A scale ring has to turn with a tonearm's counterweight, yet slip when the user holds the weight and sets the ring to zero. This part gives that friction, about 15 N mm, and also keeps the ring from sliding off.

The weight's spigot is 20 mm across, with a groove 0.7 mm wide down to 18 mm. In the groove is a 1 mm hole, parallel to a radius and 1 mm beside it, which ends 7.2 mm from the centre. The ring's bore is 20.1 mm, with its own 0.7 mm groove opposite, out to 20.7 mm. Its mouth is 21.3 mm and tapers to the bore over 1 mm.

The part goes on the weight first, and the ring is then pushed over it. It must turn with the weight, so that the slip is always against the ring. Indoors, a few turns a month; 6,000 a year.

An open ring of round wire that presses outward fills both grooves at once. I use 0.6 mm spring steel, which leaves 0.1 mm of play in the 0.7 mm grooves. Seated at 20.7 mm outside, it stands 0.3 mm into the ring and 0.25 mm into the spigot, so it locks the ring endways.

For 15 N mm at a radius of 10.35 mm, with friction of 0.15, it must press with about 10 N in all. The wire is therefore bent wider than it sits; how much wider is to be settled by test. The model shows it seated, and made to that size it would not press at all. To press with 10 N it must carry a bending moment of about 28 N mm, and its stiffness EI is 1,310 N mm², so it must be bent to about 26 mm outside: the test starts there.

As the wire is held at one end only, it works like a band brake. With friction of 0.15 over 270 degrees, the ring slips at about 22 N mm when it pushes the wire toward the tang, and at about 11 N mm the other way. The test must cover both.

It wraps 270 degrees. The open quarter lets it close into the spigot's deep groove. Bent to 26 mm, it does not enter the ring's 21.3 mm mouth by itself, so it is squeezed into the groove first and held there while the ring is pushed over. One end turns inward on a 1 mm radius into a straight tang of 1.5 mm, which stands in the hole with 0.35 mm to spare at its tip. The tang makes the wire turn with the weight. A wire bender makes it in one pass.

The model, in CadQuery:

```python
"""Ring spring, drawn as it sits in the ring; it is bent wider than this."""

import math

import cadquery as cq

RING_WIRE = 0.6
RING_WRAP = 270
RING_SEAT = 20.7
TANG_R = 1
TANG_L = 1.5

r = (RING_SEAT - RING_WIRE) / 2
wrap = math.radians(RING_WRAP)

path = (
    cq.Workplane("XY")
    .moveTo(r - TANG_R - TANG_L, -TANG_R)
    .lineTo(r - TANG_R, -TANG_R)
    .threePointArc(
        (r - TANG_R + TANG_R * math.sqrt(0.5), -TANG_R * math.sqrt(0.5)), (r, 0)
    )
    .threePointArc(
        (r * math.cos(wrap / 2), r * math.sin(wrap / 2)),
        (r * math.cos(wrap), r * math.sin(wrap)),
    )
)

spring = (
    cq.Workplane("YZ", origin=(r - TANG_R - TANG_L, -TANG_R, 0))
    .circle(RING_WIRE / 2)
    .sweep(path)
)

result = spring
```
